- End wall of a key box, on the side where the lid is latched. The lid lands on it.
- Datum: floor underside, mid-depth, panel's outer face.
- Flanges on the floor and both walls stand in front of it, with free edges at z = 14 and y = ±34. Their flats start at z = 2 and y = ±46.
- Lid: underside at z = 147; end skirt's inner face 3.5 mm outside the panel.
- Two rivet tails, 6 mm across, stand 0.9 mm inward from the skirt at y = 0, z = 127.25 and 139.25. They must pass as the lid lifts.
- Keys 2 mm thick with 20 mm heads must not slip out between panel and skirt.
- A latch sits on the outer face, held by 4 mm rivets at y = 0, z = 90 and 66. It pulls up with 220 N and must hold 500 N.
- Yearly need: 3,000. Painted, used indoors.

The panel has to narrow a 3.5 mm gap and give the lid a landing, without an extra piece. I use 1 mm DC01, laser cut, and hem its upper edge outward.

The hem's inside radius of 0.7 mm puts its outer face 2.4 mm out, so 1.1 mm is left to the skirt, less than a key's thickness. Its rounded top is at z = 147 and carries the lid on a fold instead of a cut edge.

There are two hems, each 28 mm wide. The 10 mm between them clears the rivet tails and is too narrow for a key's head. Together they span 66 mm, which fits between the flanges with 1 mm at each side.

The plate is 92 mm wide, for 12 mm spot-weld laps on the flanges. Two 4.2 mm holes place the latch without adjustment.

The model, in FreeCAD:

```python
"""Latch panel. Pierced for the latch, with two hems turned outward.

Drawn lying on its inner face: x is the brief's y, y is the brief's z less 2 mm, and the outer face is at z = 1.
"""

import FreeCAD as App
import Part
from FreeCAD import Vector

T = 1  # shell, end panels and lid
BEND_R = 1  # inside radius in the 1 mm sheet
OUTER_R = BEND_R + T
DEPTH = 96
SEAT = 147  # the lid lands on the latch panel's hems
PANEL_W = DEPTH - 2 * OUTER_R
PANEL_CORNER = 2
HEM_R, HEM_LEG, HEM_W = 0.7, 6, 28  # two hems close the gap to the lid's end skirt against keys
HEM_GAP = 10  # between them, for the catch's rivets: narrower than a key's head
HEM_START = SEAT - T - HEM_R - OUTER_R  # above the panel's lower edge
HEM_SHOULDER = HEM_START - T / 2
TOP = SEAT + T
SKIRT = 44
LATCH_Z = TOP - SKIRT - 6  # the pivot lies just under the skirt
LATCH_HOLES = (-8, -32)
RIVET_HOLE = 4.2


def panel_blank(height):
    """An end panel's sheet; its origin is the middle of the lower edge."""
    sheet = Part.makeBox(PANEL_W, height, T, Vector(-PANEL_W / 2, 0, 0))
    corners = [
        e for e in sheet.Edges
        if abs(e.tangentAt(e.FirstParameter).z) > 0.9 and e.CenterOfMass.y < 0.01
    ]
    return sheet.makeFillet(PANEL_CORNER, corners)


def latch_holes():
    return [
        Part.makeCylinder(RIVET_HOLE / 2, T, Vector(0, LATCH_Z + hole - OUTER_R, 0))
        for hole in LATCH_HOLES
    ]


def hem_point(y, z):
    return Vector(HEM_GAP / 2, y, z)


middle = T + HEM_R  # height of the fold's axis
hem_end = HEM_START - HEM_LEG
outer_arc = Part.Arc(
    hem_point(HEM_START, 0),
    hem_point(HEM_START + HEM_R + T, middle),
    hem_point(HEM_START, 2 * middle),
).toShape()
leg = Part.makePolygon([
    hem_point(HEM_START, 2 * middle),
    hem_point(hem_end, 2 * middle),
    hem_point(hem_end, 2 * middle - T),
    hem_point(HEM_START, 2 * middle - T),
])
inner_arc = Part.Arc(
    hem_point(HEM_START, 2 * middle - T),
    hem_point(HEM_START + HEM_R, middle),
    hem_point(HEM_START, T),
).toShape()
shoulder = Part.makePolygon([
    hem_point(HEM_START, T),
    hem_point(HEM_SHOULDER, T),
    hem_point(HEM_SHOULDER, 0),
    hem_point(HEM_START, 0),
])
profile = Part.Wire([outer_arc] + leg.Edges + [inner_arc] + shoulder.Edges)
hem = Part.Face(profile).extrude(Vector(HEM_W, 0, 0))

result = (
    panel_blank(HEM_SHOULDER)
    .cut(latch_holes())
    .multiFuse([hem, hem.mirror(Vector(0, 0, 0), Vector(1, 0, 0))])
    .removeSplitter()
)
Part.show(result)
```
